Beside the operator, a black tray surrounds a lift platform on a machine's deck. The tray itself is a separate 12 mm plate. Its top must be 20 mm above the deck, level with the raised platform, so something must fill the space below it.

Datum: middle of the frame's front, at the height of the deck's top; x right, y back. The deck's flat begins at y 77, behind a sloping front.

- The tray spans x 3 to 503 and y 77 to 417. Its corners are (3, 77) with radius 110, (503, 77) with 45, (503, 338) with 35, (412, 338) with 8, (383, 417) with 15, (190, 417) with 60 and (3, 300) with 110. Behind y 338 it reaches into a recess of the machine's hood. Nothing may show beyond it.
- The platform's centre is (307, 245), its axis turned 145°. Along and across that axis its six corners are (105, ±125), (−40, ±125) and (−120, ±70). Keep 3 mm clear, as does the sheet wall that lines the platform's well below the deck.
- M4 screws rise from below the deck into the tray at (86, 208), (150, 103), (450, 125), (480, 290) and (205, 385).
- A 3 kg cassette may be set down anywhere.
- 24 per year.

The height is settled: 20 − 12 = 8 mm. A solid layer carries a cassette set down anywhere, where separate spacers would leave the tray's edges hanging.

I cut it from 8 mm 5052 aluminium plate by laser and anodise it black, like the tray. The part is flat with plain through cuts, so it needs no milling.

At the front and sides the outline steps back 4 mm under the tray. The joint lies in shadow there, and small differences between the two outlines don't show. At the rear it follows the tray's edge.

The opening repeats the platform's six sides, 3 mm larger, so that the well's wall runs on without a ledge. Five 4.5 mm clearance holes let the screws pass from the deck into the tray and clamp all three layers together.

The part in CadQuery (millimetres):

```python
"""Tray base."""

import cadquery as cq

CLEARANCE = {2.5: 2.9, 3: 3.4, 4: 4.5, 5: 5.5, 6: 6.6, 8: 9}
FASCIA_Y = 340
RECESS_Y = 420
WAFER_D = 200
ROBOT_Y, REACH, STATION_ANGLE = 460, 375, 35
WELL_GAP = 3
TRAY_LEFT = 3
TRAY_RIGHT = 503
TRAY_FRONT = 77
TRAY_BASE_T = 8
TRAY_STEP = 4
PLATFORM_HALF = 125
PLATFORM_NOSE = WAFER_D / 2 + 5
PLATFORM_TAIL = 120
TRAY_SCREWS = [(86, 208), (150, 103), (450, 125), (480, 290), (205, 385)]


def prism(corners, height):
    """An extruded outline; a third number rounds that corner."""
    body = cq.Workplane("XY").polyline([c[:2] for c in corners]).close().extrude(height)
    for x, y, r in corners:
        corner = cq.selectors.NearestToPointSelector((x, y, height / 2))
        body = body.edges("|Z").edges(corner).fillet(r)
    return body


def well_outline(grow=0, nose=PLATFORM_NOSE):
    """The six-sided outline of a platform, grown on all sides."""
    half = [(nose + grow, PLATFORM_HALF + grow), (-40 - 0.3 * grow, PLATFORM_HALF + grow), (-PLATFORM_TAIL - grow, 70 + grow / 2)]
    return [(u, v, 5 + grow) for u, v in half + [(u, -v) for u, v in half[::-1]]]


def tray_outline(step):
    left, right, front = TRAY_LEFT + step, TRAY_RIGHT - step, TRAY_FRONT + step
    return [(left, front, 110 - step), (right, front, 45 - step), (right, FASCIA_Y - 2, 35), (412, FASCIA_Y - 2, 8), (383, RECESS_Y - 3, 15), (190, RECESS_Y - 3, 60), (left, 300, 110)]


def make_tray_base():
    well = (
        prism(well_outline(WELL_GAP), TRAY_BASE_T)
        .translate((-REACH, 0, 0))  # x runs along the platform's axis
        .rotate((0, 0, 0), (0, 0, 1), 180 - STATION_ANGLE)
        .translate((0, ROBOT_Y, 0))
    )
    holes = cq.Workplane("XY").pushPoints(TRAY_SCREWS).circle(CLEARANCE[4] / 2).extrude(TRAY_BASE_T)
    return prism(tray_outline(TRAY_STEP), TRAY_BASE_T).cut(well).cut(holes)


result = make_tray_base()
```
